- An upright that lifts a gear shifter's shelf to hand height beside a simulator driver.
- Below: a 30 mm square arm, whose top face rises forward at 7°. Datum: that face, on the post's axis.
- Above: the flat underside of a 30 mm square cross arm, 214 mm over the datum and turned 35° about the vertical. Both ends of the post end up closed.
- The gear knob is 435 mm above the datum, 216 mm outboard of the post and 386 mm behind it.
- Forces on the knob: 150 N forward or 90 N sideways, at every gear change. The driver should feel no twist.
- Dry room, knocks from shoes.
- 5 needed each year.

The knob stands high and well to one side, so the post is bent and twisted together. A forward pull gives 150 x 0.435 = 65 N m of bending and 150 x 0.216 = 32 N m of twist. A closed square tube is good at both; an open channel would twist easily.

In S235, 30 x 30 x 3 tube with its rounded corners has 2,480 mm³, so bending gives 26 MPa, and the twist adds only about 7 MPa of shear. The outside matches the arm below, for plain welds along its edges; the cross arm lies askew and is welded where it crosses the post's walls.

The post is sawn from stock. Its top is square, and its foot is cut at 7° so that it stands upright on the rising arm. The length on the axis is 214 mm. Since both ends are welded shut, a 5 mm vent in one side, 45 mm below the top, lets the air out during welding.

The model, in OpenSCAD:

```openscad
// Shelf post, drawn from the top: x runs down its axis from the square end, and the brief's datum lies at x = 214.

$fn = 96;

VENT = 5;
SOCKET_W = 40;
SOCKET_X0 = 1300;
SOCKET_WALL = 4;
ARM_WALL = 3;
ARM_W = 30;
ARM_Z = 221;
ARM_RISE = 7;
ARM_POST_X = 1628;
SHELF_Z = 521;
POST_VENT_X = 45;

STUB_X = SOCKET_X0 - (SOCKET_W - 2 * SOCKET_WALL - ARM_W) / 2;
ARM_POST_Z = ARM_Z + (ARM_POST_X - STUB_X) * tan(ARM_RISE) + ARM_W / 2 / cos(ARM_RISE);
SHELF_POST_L = SHELF_Z - ARM_W - ARM_POST_Z;

eps = 0.01;

module rounded_rectangle(w, h, r) {
    offset(r = r)
        square([w - 2 * r, h - 2 * r], center = true);
}

module box_section(w, h, wall) {
    difference() {
        rounded_rectangle(w, h, wall + 1);
        rounded_rectangle(w - 2 * wall, h - 2 * wall, 1);
    }
}

// A tube along x, w wide and h high.
module box_tube(w, h, start, end, wall) {
    translate([start, 0, 0])
        rotate([90, 0, 90])
            linear_extrude(end - start)
                box_section(w, h, wall);
}

// A length of the arm's tube, one end cut to the arm's rise.
module mitred(length, wall) {
    difference() {
        box_tube(ARM_W, ARM_W, 0, length + ARM_W, wall);
        translate([length, 0, 0])
            rotate([0, 0, -ARM_RISE])
                translate([0, -ARM_W, -ARM_W])
                    cube(2 * ARM_W);
    }
}

module shelf_post() {
    difference() {
        mitred(SHELF_POST_L, ARM_WALL);
        translate([POST_VENT_X, 0, ARM_W / 2 - 2 * ARM_WALL])
            cylinder(d = VENT, h = 2 * ARM_WALL + eps);
    }
}

shelf_post();
```
